- Closes the top of a hollow mast about 4 m above the floor, and lets two lines down into it.
- Mast: 6061 aluminium tube, 60 × 80 mm outside, 4 mm wall, outer corners of radius 8. Datum: the tube's axis, with x along the 60 mm side and y along the 80 mm side.
- Lines: a 6 mm cable at (0, 18) and an 8 mm air hose at (5, 0). They sway as the mast moves and must not chafe.
- The tube's lower outlet already uses a rubber grommet for a 36 mm hole in a 4 mm wall, with a 30 mm opening; use the same here.
- The cap must stay on for good and keep most dust out. No load beyond the two lines.

The cap carries nothing, so a flat plate is enough. It is laser-cut from 4 mm 6061-T6: the grommet needs that thickness, and it equals the tube's wall, so both sides of the weld heat alike.

The plate measures 58 × 78 mm with corners of radius 7. That sets it back 1 mm all round from the tube's outside and leaves a ledge for the seam.

The 36 mm hole sits at (2, 9), almost midway between the two lines. Both then pass through the grommet's 30 mm opening: the hose's far side comes 13.5 mm from its centre, with 15 available. The grommet's lip, 42 mm across, also stays inside the tube's walls. The cap is painted after welding.

The part in FreeCAD (millimetres):

```python
"""Mast cap."""

import FreeCAD as App
import Part
from FreeCAD import Vector

MAST_W, MAST_D, MAST_WALL, MAST_R = 60, 80, 4, 8
GROMMET_D = 36
CAP_HOLE_AT = (2, 9)


def round_bar(d, z0, z1):
    return Part.makeCylinder(d / 2, z1 - z0, Vector(0, 0, z0))


def tube_cap(w, h, r, t):
    """Set back 1 all round for its seam."""
    cap = Part.makeBox(w - 2, h - 2, t, Vector(1 - w / 2, 1 - h / 2, 0))
    corners = [e for e in cap.Edges if e.BoundBox.ZLength > t / 2]
    return cap.makeFillet(r - 1, corners)


cap = tube_cap(MAST_W, MAST_D, MAST_R, MAST_WALL)
cap = cap.cut(round_bar(GROMMET_D, 0, MAST_WALL).translated(Vector(*CAP_HOLE_AT, 0)))

result = cap
Part.show(result)
```
